Background: a small drone stands on two legs, one on each side, and each meets the underside of its 1.5 mm floor plate at a slant. This part joins them.

The datum is the point where the leg's axis meets the plate's underside; x points outboard.
- The leg is a carbon tube, 16 mm outside and 14 mm inside, splayed 18 degrees outboard.
- The plate has 2.7 mm holes at x = −5 and +12, y = ±11 mm.
- A battery and its strap lie inboard: nothing may pass x = −9 mm.
- In a drifting landing the skid, 163 mm below the plate, takes 22 N sideways.
- The leg must stay at its angle for good, with a second hold if the first lets go.
- Used outdoors. 600 a year.

Sideways landing gives 22 × 0.163 = 3.6 N m at the plate. Over screw rows 17 mm apart that is 211 N a row, or about 106 N on each M2.5 screw, which four screws into tapped metal can bear.

I mill the part from 6061 and have it anodised black, because bare aluminium corrodes against carbon outdoors. Its head is 23 × 28 mm and stops at x = −8 mm, clear of the strap. The underside is square to the leg, so the head is a wedge: about 11.5 mm deep inboard and 4 mm outboard. The outer threads run right through and still have 5 mm of length.

A 19 mm boss follows the leg's slant. Its 16.15 mm seat is 21 mm deep and leaves a thin gap for epoxy. A 13 mm bore goes on through the head and leaves a shoulder for the tube's end.

The second hold is an M2.5 cross bolt, 17 mm down the axis, with flats 18 mm apart for its head and nut.

The model, in CadQuery:

```python
"""Leg bracket."""

import math
import cadquery as cq

M2_5 = 2.5
CLEAR = {M2_5: 2.7}
TAP_DRILL = {M2_5: 2.05}
TAP_DEPTH, DRILL_DEPTH = 6.5, 8  # blind tapped holes
DRILL_POINT = 118
EDGE = 0.3  # chamfer on the mouth of the leg's seat
COLLAR_D = 19
COLLAR_FLATS = 18
TUBE_BORE = 16.15
SPLAY = 18
LEG_HEAD_X, LEG_HEAD_L, LEG_HEAD_W, LEG_HEAD_R = 3.5, 23, 28, 3  # the leg brackets leave 56 for a pack of 50 and its strap
LEG_HEAD_T, LEG_SEAT, LEG_BOLT, LEG_BOSS_END, LEG_HOLLOW_D = 8.5, 5, 17, 26, 13  # down the leg's axis
LEG_SCREWS = [(LEG_HEAD_X + e * 8.5, s * 11) for e in (1, -1) for s in (1, -1)]


def tapped_hole(size):
    """The room of a blind tapped hole, from z = 0 down."""
    core = TAP_DRILL[size] / 2
    point = core / math.tan(math.radians(DRILL_POINT / 2))
    return (
        cq.Workplane("XZ")
        .polyline([(0, 0), (0, -DRILL_DEPTH - point), (core, -DRILL_DEPTH), (core, -TAP_DEPTH), (size / 2, -TAP_DEPTH), (size / 2, 0)])
        .close()
        .revolve(360, (0, 0), (0, 1))
    )


def leg_head():
    return (
        cq.Workplane("XY")
        .center(LEG_HEAD_X, 0)
        .rect(LEG_HEAD_L, LEG_HEAD_W)
        .extrude(-LEG_BOSS_END)
        .edges("|Z")
        .fillet(LEG_HEAD_R)
    )


def leg_boss():
    """Round, with flats for the cross bolt's head and nut."""
    top = cq.Workplane("XY", origin=(0, 0, -LEG_HEAD_T))
    length = LEG_HEAD_T - LEG_BOSS_END
    flats = top.rect(2 * COLLAR_D, COLLAR_FLATS).extrude(length)
    return top.circle(COLLAR_D / 2).extrude(length).intersect(flats)


def along_leg(body):
    return body.rotate((0, 0, 0), (0, 1, 0), -SPLAY)


below_head = (
    cq.Workplane("XY", origin=(0, 0, -LEG_HEAD_T))
    .rect(2 * LEG_HEAD_W, 2 * LEG_HEAD_W)
    .extrude(-LEG_BOSS_END)
)
hollow = (
    cq.Workplane("XZ")
    .polyline([
        (0, -LEG_BOSS_END),
        (TUBE_BORE / 2 + EDGE, -LEG_BOSS_END),
        (TUBE_BORE / 2, -LEG_BOSS_END + EDGE),
        (TUBE_BORE / 2, -LEG_SEAT),
        (LEG_HOLLOW_D / 2, -LEG_SEAT),
        (LEG_HOLLOW_D / 2, LEG_HEAD_T),
        (0, LEG_HEAD_T),
    ])
    .close()
    .revolve(360, (0, 0), (0, 1))
)
cross_bolt = (
    cq.Workplane("XZ", origin=(0, 0, -LEG_BOLT))
    .circle(CLEAR[M2_5] / 2)
    .extrude(COLLAR_D, both=True)
)

bracket = (
    leg_head()
    .cut(along_leg(below_head))
    .union(along_leg(leg_boss()))
    .cut(along_leg(hollow))
    .cut(along_leg(cross_bolt))
)
for x, y in LEG_SCREWS:
    bracket = bracket.cut(tapped_hole(M2_5).translate((x, y, 0)))

result = bracket
```
